- The wearer of a prosthetic hand twists this part by 30 degrees, with one hand, to release the wrist. It needs grip for dry or damp fingers.
- Datum: the hand's wrist face; depths run toward the forearm.
- It turns on a fixed steel barrel of 32.35 mm. The barrel's 35 mm flange has its underside at 2 mm and must keep the part captive.
- It carries a steel lock ring, 40 mm outside, 32.4 mm inside and 9 mm long, glued in from 10.8 to 19.8 mm. The ring's bore runs on the barrel. A fixed ring begins at 20 mm.
- It also carries a latch: a curved steel rocker 4 mm thick and 3 mm wide, on a 22 mm radius, centred at 13.5 mm depth. Its nose is at 0 degrees, its 1.5 x 12 mm pivot pin at 45 and its button at about 74. It rocks by 6 degrees. The button must not be pressed by accident.
- Return springs resist with at most 0.15 N m.
- Outside diameter up to 53 mm; 200 a year.

At 0.15 N m the fingers need only about 6 N at the rim, so strength is no issue and shape decides. Sintered PA12 gives ribs, a curved slot and a dished button area in one piece without a tool.

The body is 48 mm across over its ribs. Three rows of ribs stand 1 mm proud, 18 degrees apart and staggered by half a pitch, so fingers find an edge almost all round. A 40.2 mm pocket takes the lock ring. Ahead of it the bore narrows to 32.85 mm, which stands 0.25 mm clear of the barrel all round, as the lock ring does the running, and cannot pass the barrel's 35 mm flange.

The rocker lies in a slot 4.5 mm high that is open outward, with its back 0.6 mm below a smooth land. Its button stands in a dish of 9 mm radius, 0.5 mm below the tops of the ribs, so a flat surface brushing past does not press it. The pivot pin's hole is printed and then drilled true. Three small notches mark the neck.

The model, in CadQuery:

```python
"""Ribbed collar. z is 0 at the hand's wrist face and points toward the hand, so depths are negative; the latch's 0 degrees lie at 280 about z."""

import cadquery as cq

LOCK_Z = -13.5
INSERT_D = 32.35
COLLAR_D = 48
COLLAR_Z = (-19.8, -4)
COLLAR_NECK_D = 41
COLLAR_RIBS = 20
COLLAR_NOTCH = 30
LOCK_RING_D = 40
LOCK_RING_L = 9
LATCH_ANGLE = 280
LATCH_R = 22
LATCH_ARC = 45
LATCH_T = 4
LATCH_PIN = 1.5
LATCH_PIN_L = 12
BUTTON_ARC = 79
GUARD_ARC = (-12, 58)
LATCH_ROOM = LATCH_T + 0.5


def turned(profile, arc=360):
    """The solid that an outline of (radius, z) sweeps about z."""
    return cq.Workplane("XZ").polyline(profile).close().revolve(arc, (0, 0, 0), (0, 1, 0))


def sector(angles, radii, z):
    """A piece of a ring, its angles counted from the latch's 0 degrees."""
    outline = [(radii[0], z[0]), (radii[1], z[0]), (radii[1], z[1]), (radii[0], z[1])]
    return turned(outline, angles[1] - angles[0]).rotate((0, 0, 0), (0, 0, 1), LATCH_ANGLE + angles[0])


(z0, z1), r, bore = COLLAR_Z, COLLAR_D / 2, INSERT_D / 2 + 0.25
row = (z1 - z0) / 3
collar = turned([(LOCK_RING_D / 2 + 0.1, z0), (r - 1, z0), (r - 1, z1), (COLLAR_NECK_D / 2, z1), (COLLAR_NECK_D / 2, -2.7), (COLLAR_NECK_D / 2 - 0.5, -2.2), (bore, -2.2),
                 (bore, z0 + LOCK_RING_L), (LOCK_RING_D / 2 + 0.1, z0 + LOCK_RING_L)])

rib = cq.Workplane("XY").box(1.8, 4.4, row, centered=(True, True, False)).edges("|Z").fillet(0.7).val()
for k in range(3):  # three rows of staggered ribs
    ribs = (
        cq.Workplane("XY", origin=(0, 0, z0 + k * row))
        .polarArray(r - 0.9, k * 180 / COLLAR_RIBS, 360, COLLAR_RIBS)
        .eachpoint(lambda loc: rib.moved(loc), True)
    )
    collar = collar.union(ribs)

notches = (  # three notches in the neck
    cq.Workplane("XY", origin=(0, 0, z1))
    .polarArray(COLLAR_NECK_D / 2, COLLAR_NOTCH, 360, 3)
    .rect(3, 1.6)
    .extrude(2)
)
collar = collar.cut(notches)

# the latch lies sunk in a smooth land
collar = collar.union(sector(GUARD_ARC, (LATCH_R, r + 0.1), COLLAR_Z))
collar = collar.cut(sector((-5.5, BUTTON_ARC + 5.5), (LOCK_RING_D / 2, r + 1), (LOCK_Z - LATCH_ROOM / 2, LOCK_Z + LATCH_ROOM / 2)))

pin_r = (LATCH_PIN + 0.05) / 2
pin_depth = LOCK_Z + LATCH_PIN_L / 2 - z0
pin_seat = (
    turned([(0, -0.3), (pin_r, -0.3), (pin_r, pin_depth), (0, pin_depth + 0.6 * pin_r)])
    .translate((LATCH_R, 0, z0))
    .rotate((0, 0, 0), (0, 0, 1), LATCH_ANGLE + LATCH_ARC)
)
result = collar.cut(pin_seat)
```
